Inside a painting robot's wrist this shaft takes the drive from a mitre gear to the wave generator of a strain wave gear, at up to 3,750 rpm and 2.2 N m at peak. Counted from the point where the mitre gears' axes meet, its own mitre gear, held by a set screw in its hub, has its back at 20 mm and its tooth force at 8.5 mm, on a radius of 8.5; an 8 x 24 x 8 bearing sits from 26.5 to 34.5, a spacer follows to 37, the generator's hub reaches from 37 to 49, and a 5 x 11 x 5 bearing, already pressed into the output, from 63 to 68. Both hubs have 8 mm bores for 3 mm keys, screw heads in the gear's cup leave 10.5 mm across from 55 to 60, and 200 are built a year.

Everything on this shaft must keep its place along the axis, so I start from one collar, 10.5 mm across, from 20 to 26.5 mm. The mitre gear rests on its one face and the bearing on the other. Spacer and generator stack up behind the bearing, and a circlip in a groove at 49 mm closes the stack.

It is turned from C45, with milled keyways 1.8 mm deep. The tooth force is 2.2 / 0.0085 = 260 N. It bends the shaft most at the middle of the 8 x 24 x 8 bearing, with 260 x 22 = 5,700 N mm, and 4,500 of that are left where the generator's keyway starts, at 38 mm. There, taken as a 6.2 mm core, bending and twist together give about 210 MPa, against 140 at the end of the mitre gear's keyway. The bending reverses with every turn, so fatigue sets the limit, not yield: machined C45 with a tensile strength of 620 MPa lasts at about 0.5 x 620 x 0.82 = 250 MPa. The core is 2.15 times weaker than the full 8 mm, which allows for the keyway's notch, so C45 bears both.

Only the bearing's seat is tight, at 8.005 mm. The hubs slide on 7.97 mm. The tip is 4.99 mm and slides into its bearing, as that can't be pressed from here. Its shoulder stops 0.2 mm short of the ring.

Between generator and tip the shaft is 6.5 mm and passes the screw heads with 2 mm to spare.

CAD program (FreeCAD, mm):

```python
"""J6 shaft. z = 0 is the middle of the generator's hub, 43 mm from where the mitre gears' axes meet, and z points to the tip."""

import FreeCAD as App
import Part
from FreeCAD import Vector

LEAD = 0.5  # lead-in chamfer on bores and spigots
PLAY = 0.03  # a spigot's clearance on its diameter
TIGHT = 0.01
SLIP = 0.01  # play of a ring that slides to its place, g5 or H6; from 50 across, g6 or G7
KEY_DEPTHS = {3: (1.8, 1.4), 5: (3, 2.3), 6: (3.5, 2.8)}  # DIN 6885, by the key's width: in the shaft, in the hub


def turned(profile):
    """Revolves a profile of (diameter, level) about Z."""
    points = [Vector(d / 2, 0, z) for d, z in profile]
    face = Part.Face(Part.makePolygon(points + points[:1]))
    return face.revolve(Vector(0, 0, 0), Vector(0, 0, 1), 360)


def keyway(z):
    """A round-ended key's slot, open toward +x, with its middle at that level."""
    r, end = KEY_WIDTH / 2, KEY_L / 2
    a = Vector(KEY_FLOOR, r, z - end + r)
    b = Vector(KEY_FLOOR, r, z + end - r)
    c = Vector(KEY_FLOOR, -r, z + end - r)
    d = Vector(KEY_FLOOR, -r, z - end + r)
    outline = Part.Wire([
        Part.LineSegment(a, b).toShape(),
        Part.Arc(b, Vector(KEY_FLOOR, 0, z + end), c).toShape(),
        Part.LineSegment(c, d).toShape(),
        Part.Arc(d, Vector(KEY_FLOOR, 0, z - end), a).toShape(),
    ])
    return Part.Face(outline).extrude(Vector(SHAFT_COLLAR / 2 - KEY_FLOOR, 0, 0))


SET_D = 60
SET_FLANGE = 6.5
CUP_L = 20
WAVE_Z = (-6, 6)  # ends of the wave generator's hub
J6_SEAT_X = 34.5
PILOT_BEARING, J6_BEARING = (5, 11, 5), (8, 24, 8)  # 685 at the tips of both input shafts, 628 behind the mitre gear
PULLEY_BORE = 8
KEY_WIDTH = 3
MITRE_SPAN = (7.5, 20)  # toe and back of the hub, from the apex
SMALL_BEARING = (8, 16, 5)
SHAFT_END, SHAFT_SEAT, SHAFT_COLLAR = PULLEY_BORE - PLAY, SMALL_BEARING[0] + TIGHT / 2, 10.5  # the seats are k5
SHAFT_GROOVE, KEY_L = (7.6, 0.9), 10
KEY_FLOOR = PULLEY_BORE / 2 - KEY_DEPTHS[KEY_WIDTH][0]


def gear_end(apex):
    """The collar sets the mitre gear's distance from the apex."""
    return [
        (SHAFT_END - 2 * LEAD, apex + 8),
        (SHAFT_END, apex + 8 + LEAD),
        (SHAFT_END, apex + MITRE_SPAN[1]),
        (SHAFT_COLLAR, apex + MITRE_SPAN[1]),
    ]


J6_PLATE = (20, SET_D - 0.5, 2)  # between the input bearing and the circular spline: hole, outside, thickness
J6_X = J6_SEAT_X + J6_PLATE[2] + SET_FLANGE  # the circular spline's seat
J6_BEARING_Z = J6_SEAT_X - J6_BEARING[2] - J6_X
MITRE_KEY = MITRE_SPAN[1] - 6
TIP_D, TIP_SHOULDER = PILOT_BEARING[0] - SLIP, CUP_L - 0.2  # the tip slides into its bearing, and its shoulder stays clear of it
TIP_END = CUP_L + PILOT_BEARING[2]
INPUT_TIP = [
    (TIP_D - 2 * 0.3, TIP_END),
    (TIP_D, TIP_END - 0.3),
    (TIP_D, TIP_SHOULDER),
    (6.5, TIP_SHOULDER),
    (6.5, WAVE_Z[1] + 2.5),
    (SHAFT_END - 2 * 0.3, WAVE_Z[1] + 2.5),
    (SHAFT_END, WAVE_Z[1] + 2.5 - 0.3),
]
# the circlip's groove
groove = [
    (SHAFT_END, WAVE_Z[1] + SHAFT_GROOVE[1]),
    (SHAFT_GROOVE[0], WAVE_Z[1] + SHAFT_GROOVE[1]),
    (SHAFT_GROOVE[0], WAVE_Z[1]),
    (SHAFT_END, WAVE_Z[1]),
]
# both ends, each from the tip to the collar
upper = INPUT_TIP + groove + [
    (SHAFT_END, WAVE_Z[0] - 1.5),
    (SHAFT_SEAT, WAVE_Z[0] - 2),
    (SHAFT_SEAT, J6_BEARING_Z),
    (SHAFT_COLLAR, J6_BEARING_Z),
]
lower = gear_end(-J6_X)
keys = (0, MITRE_KEY - J6_X)  # the middles of the keys

shaft = turned(upper + lower[::-1] + [(0, lower[0][1]), (0, upper[0][1])])
for z in keys:
    shaft = shaft.cut(keyway(z))

result = shaft
Part.show(result)
```
